A telescope's drive screw and its motor lie side by side, and two equal gears link them. Design that gear.

- Shaft centres: 72 mm. Ratio: 1 to 1, at 375 rpm.
- Torque: 2 N m, 3 N m at the motor's limit, in both directions.
- Both shafts are 12 mm, with a key 4 mm wide and 14 mm long that ends 2 mm short of the bearing.
- On the motor's shaft, the gear's hub bears on a 15 mm shoulder; on the screw's, on the bearing's inner ring, which is 18.4 mm across. Round it, a retainer and its screw heads stand 5.2 mm proud of the bearing's face.
- A screw and washer in the shaft's end hold the gear on. On the drive screw, they also pass the telescope's pull as it draws in, 1000 N and 1500 N at its peak, through the gear's hub to the bearing's inner ring.
- Each gear runs in a greased, covered well of 78 mm diameter and 28 mm depth.
- Two a robot, 50 a year.

Equal gears at 72 mm centres have a 72 mm pitch diameter: 48 teeth of module 1.5. The tips reach 75 mm and leave 1.5 mm all round in the well.

Strength is no issue. At 3 N m the teeth carry 3 / 0.036 = 83 N, which 12 mm of face width bears at roughly 12 MPa. The telescope's peak pull loads the 116 mm² of the hub's end with 1500 / 116 = 13 MPa. The teeth are induction hardened for wear, so the steel is C45. Each gear's teeth are thinned by 0.09 mm for backlash.

The hub extends 6 mm past the teeth, which carries them 0.8 mm clear of the screw heads. It is 18 mm across, so it touches the inner ring alone.

That leaves only 1.2 mm of steel over the keyway in the hub, and 0.95 mm at the keyway's corners. I accept this, since 10 of the key's 14 mm lie under the toothed part.

The blank is turned, the keyway broached, the teeth hobbed, and the bore ground after hardening.

The part in build123d (millimetres):

```python
"""Tail gear. z = 0 is the toothed end, under the washer; the hub's end at z = 18 meets the bearing or the shoulder."""

import math
from build123d import *

KEYWAY = {4: (4, 2.5, 1.8), 8: (7, 4, 3.3)}  # DIN 6885 by width: height, depth in shaft, in hub
LEAD_IN = 0.5
BACKLASH = 0.06  # of the module, on each gear
TAIL_MODULE = 1.5
TAIL_TEETH = 48
TAIL_GEAR_W = 12
UP = (Align.CENTER, Align.CENTER, Align.MIN)


def boss(d, z0, z1, mode=Mode.ADD):
    with Locations((0, 0, z0)):
        Cylinder(d / 2, z1 - z0, align=UP, mode=mode)


def bore(d, z0, z1):
    boss(d, z0, z1, Mode.SUBTRACT)


def block(x0, x1, y0, y1, z0, z1, mode=Mode.ADD):
    with Locations(((x0 + x1) / 2, (y0 + y1) / 2, (z0 + z1) / 2)):
        Box(abs(x1 - x0), abs(y1 - y0), abs(z1 - z0), mode=mode)


def lead_in(builder, *rims, size=LEAD_IN):
    """Chamfers the round edges given as (diameter, z)."""
    chamfer([e for e in builder.edges().filter_by(GeomType.CIRCLE) for d, z in rims
             if abs(e.radius - d / 2) < 0.01 and abs(e.arc_center.Z - z) < 0.01 and abs(e.normal().Z) > 0.99], size)


def hub_keyway(d, width, z0, z1):
    block(0, d / 2 + KEYWAY[width][2], -width / 2, width / 2, z0, z1, Mode.SUBTRACT)


def gear_face(module, teeth, backlash, helix=0, flank_angle=20, radii=None):
    """Involute teeth, one of them on +x; radii: of root and tip, where these aren't the usual ones."""
    slant = math.cos(math.radians(helix))
    pitch, pressure = module * teeth / 2 / slant, math.atan(math.tan(math.radians(flank_angle)) / slant)
    base, (root, tip) = pitch * math.cos(pressure), radii or (pitch - 1.25 * module, pitch + module)

    def flank(r, tooth, hand):
        roll = math.acos(min(base / r, 1))
        half = math.pi / 2 / teeth - backlash / 2 / pitch + math.tan(pressure) - pressure - math.tan(roll) + roll
        angle = 2 * math.pi * tooth / teeth + hand * half
        return Vector(r * math.cos(angle), r * math.sin(angle))

    start, edges = root if helix or base - root < 0.2 else base, []
    for k in range(teeth):
        for hand in (-1, 1):
            edges.append(Edge.make_three_point_arc(*(flank(r, k, hand) for r in (start, (start + tip) / 2, tip))))
            if start > root:
                edges.append(Edge.make_line(flank(root, k, hand), flank(start, k, hand)))
        edges += [Edge.make_line(flank(tip, k, -1), flank(tip, k, 1)), Edge.make_line(flank(root, k, 1), flank(root, k + 1, -1))]
    return Face(Wire(edges))


d, hub = 12, 18
with BuildPart() as gear:
    extrude(gear_face(TAIL_MODULE, TAIL_TEETH, BACKLASH * TAIL_MODULE), TAIL_GEAR_W, dir=(0, 0, 1))
    boss(hub, 0, hub)
    bore(d, 0, hub)
    lead_in(gear, (d, 0), (d, hub))
    hub_keyway(d, 4, 0, hub)

result = gear.part
```
